The off-load tap switch of a 10 kV transformer needs a level carrier for its 18 brass contact studs, under mineral oil at up to 95 °C. About the switch's upright axis, the studs stand at 85 mm radius in three groups of six, the groups 120° apart and the studs 15° apart; each has a 14 mm head on top and a shank 8.08 mm in diameter and 10 mm long, and in every group a sprung bridge presses two heads down with 40 N each. Three insulating posts, tapped M8, hold the carrier from above at 115 mm radius, midway between the groups, earthed steel stands 131 mm from the axis, up to the full line voltage can lie between groups, and 300 are needed a year.

This plate must hold the studs in place and insulate them from one another. Phenolic laminate does both in hot oil, and a flat disc can be milled from sheet without a mould, which suits 300 a year.

- **Thickness:** 10 mm, so each shank is gripped over its whole length.
- **Stud holes:** reamed to 8 mm. The 0.08 mm of interference holds the studs, and the springs press their heads onto the plate.
- **Spacing:** neighbouring groups are 45° apart at their ends, which leaves 65 − 14 = 51 mm between heads of different phases. Within a group, 8 mm remains.
- **Outside:** 258 mm. This leaves 9.5 mm of laminate beyond the 9 mm post holes, and the edge stays 2 mm inside the earthed steel.

The middle has a 60 mm hole.

The part in CadQuery (millimetres):

```python
"""Tap deck."""

from math import cos, radians, sin
import cadquery as cq


def row(count, pitch, middle=0):
    return [middle + (k - (count - 1) / 2) * pitch for k in range(count)]


def polar(radius, angle, centre=(0, 0)):
    return centre[0] + radius * cos(radians(angle)), centre[1] + radius * sin(radians(angle))


CLEAR = {4: 4.5, 5: 5.5, 6: 6.6, 8: 9, 10: 11, 12: 13.5, 16: 17.5}
TAP_R = 85
TAP_STEP = 15
TAP_POST_R = 115
TAP_STUDS = [polar(TAP_R, 120 * phase + a) for phase in range(3) for a in row(6, TAP_STEP)]
TAP_POSTS = [polar(TAP_POST_R, 60 + 120 * phase) for phase in range(3)]
TAP_DECK_T = 10

result = (
    cq.Workplane("XY")
    .workplane(offset=-TAP_DECK_T)
    .circle((2 * TAP_POST_R + 28) / 2)
    .circle(60 / 2)
    .pushPoints(TAP_STUDS)
    .circle(8 / 2)
    .pushPoints(TAP_POSTS)
    .circle(CLEAR[8] / 2)
    .extrude(TAP_DECK_T)
)
```
